- Removable cover over a wall opening of a transformer room, and the room's main air inlet: most of 0.66 m³/s passes it.
- Fitters take it off by hand to change the filter foam that it holds, 37 mm thick and as large as the hatch allows.
- Datum: middle of the opening, outer wall face. Opening 1050 wide, 1744 high.
- Stops 38 to 40 behind the face leave 1000 between the sides, and hang 30 down from the head. The sill has none.
- A fixed 2 mm guard sheet stands 40 behind the face. It is plain beyond 440 either side of the middle and may be drilled there.
- Two bow handles are welded on at mid-height, 435 either side, on feet 30 wide. A label 200 x 250 is centred 713 up.
- Outdoors: driving rain, dust, IP23, wind of 35 m/s.
- Quantity: 200 a year.

Air area and weight decide this part. It is a tray of DC01 sheet, punched, louvred and folded.

- **Sheet, 1.2 mm:** 1.93 m² × 1.2 × 7.85 = 18 kg, which two hands can lift off. In 2 mm it would be 30 kg.
- **Louvres, two columns of 48:** 96 × 369 × 7.9 mm = 0.28 m², so even the whole flow enters at only 0.66 / 0.28 = 2.4 m/s. The hoods open downward against rain. The columns end 400 from the middle and leave plain sheet for the handles.
- **Sides, 40 deep:** they reach the guard and leave 38.8 mm inside for the foam.
- **Rims, 25 wide, turned outward:** 996 over both, so they pass between the side stops with 2 mm each side and lie on the guard's plain border. They end 32 below the opening's top, clear of the head's stop. The top fold is only 34 deep and stays in front of it.
- **Four screw holes of 5.5:** wind suction of 735 Pa × 1.64 m² = 1.2 kN puts 0.3 kN on each screw.

The model, in CadQuery:

```python
"""Transformer hatch."""

import cadquery as cq

LENGTH = 4800
CHANNEL_H = 126
FLOOR_T = 4
FLOOR = CHANNEL_H + FLOOR_T
SKIN = 2
WALL = 40
BEND = 3
FOLD = BEND + SKIN
CLEAR = {4: 4.5, 4.8: 5.5, 5: 5.5, 6: 6.6, 8: 9, 10: 11, 12: 13.5, 16: 17.5, 20: 20.5}
LOW_HEAD = 1874
STOP_H = 30
POST_FAR = 180  # leg of the corner posts
LOW_BAY = (3570, LENGTH - POST_FAR)
LOW_W = LOW_BAY[1] - LOW_BAY[0]
SILL_GAP = 6
LOW_Z = (FLOOR + LOW_HEAD) / 2
LOW_H = LOW_HEAD - FLOOR
HATCH_IN, HATCH_RIM, HATCH_SCREW_IN, HATCH_SCREWS = 52, 25, 38, (450, 1550)  # its tray and its screws from the jambs; their heights
HATCH_T = 1.2
INLET_LOUVRE, INLET_PITCH, INLET_LOUVRES, INLET_Z = (380, 20, 10), (420, 28), (2, 48), 900  # 0.28 m2 in their throats

TRAY_W = LOW_W - 2 * HATCH_IN
TRAY_H = LOW_H - SILL_GAP
END_DEPTH = WALL - FOLD - 1
OUTER = BEND + HATCH_T  # outside radius of the bends


def louvre(length, wide, high):
    """One pressed hood, open at its lower edge."""
    hood = (
        cq.Workplane("YZ")
        .polyline([(-wide / 2, 0), (wide / 2, 0), (-wide / 2, high)])
        .close()
        .extrude(length / 2, both=True)
    )
    ends = (
        cq.Workplane("XZ")
        .polyline([(-length / 2, 0), (length / 2, 0), (length / 2 - high, high), (high - length / 2, high)])
        .close()
        .extrude(wide / 2, both=True)
    )
    return hood.intersect(ends)


HATCH_SPOTS = [(x, z - LOW_Z) for x in (HATCH_SCREW_IN - LOW_W / 2, LOW_W / 2 - HATCH_SCREW_IN) for z in HATCH_SCREWS]

# the face with its sides folded in and their rims turned outward
jamb = TRAY_W / 2
sides = (
    cq.Workplane("XY", origin=(0, 0, -SILL_GAP / 2))
    .moveTo(0, 0)
    .lineTo(jamb - OUTER, 0)
    .tangentArcPoint((jamb, OUTER), relative=False)
    .lineTo(jamb, WALL - OUTER)
    .tangentArcPoint((jamb + BEND, WALL - HATCH_T), relative=False)
    .lineTo(jamb + HATCH_RIM, WALL - HATCH_T)
    .lineTo(jamb + HATCH_RIM, WALL)
    .lineTo(jamb + BEND, WALL)
    .tangentArcPoint((jamb - HATCH_T, WALL - OUTER), relative=False)
    .lineTo(jamb - HATCH_T, OUTER)
    .tangentArcPoint((jamb - OUTER, HATCH_T), relative=False)
    .lineTo(0, HATCH_T)
    .close()
    .extrude(TRAY_H / 2 - OUTER, both=True)
    .mirror("YZ", union=True)
)

# the folds at the head and the sill
ends = (
    cq.Workplane("XY")
    .box(TRAY_W - 2 * OUTER, END_DEPTH, TRAY_H, centered=(True, False, True))
    .edges("|X and <Y")
    .fillet(OUTER)
)
inside = (
    cq.Workplane("XY")
    .box(TRAY_W, END_DEPTH, TRAY_H - 2 * HATCH_T, centered=(True, False, True))
    .edges("|X and <Y")
    .fillet(BEND)
    .translate((0, HATCH_T, 0))
)
hatch = sides.union(ends.cut(inside).translate((0, 0, -SILL_GAP / 2)))

screws = cq.Workplane("XZ").pushPoints(HATCH_SPOTS).circle(CLEAR[4.8] / 2).extrude(-WALL)
hatch = hatch.cut(screws)

# the rims end under the opening's head stop
head_stop = (
    cq.Workplane("XY", origin=(0, END_DEPTH, LOW_H / 2 - STOP_H - 2))
    .box(LOW_W, FOLD + 1, LOW_H / 2, centered=(True, False, False))
)
hatch = hatch.cut(head_stop)

hood = louvre(*INLET_LOUVRE).val()
hoods = (
    cq.Workplane("XZ", origin=(0, 0, INLET_Z - LOW_Z))
    .rarray(*INLET_PITCH, *INLET_LOUVRES)
    .eachpoint(lambda loc: hood.moved(loc), True)
)
hatch = hatch.union(hoods).cut(hoods.translate((0, HATCH_T, 0)))

result = hatch
```
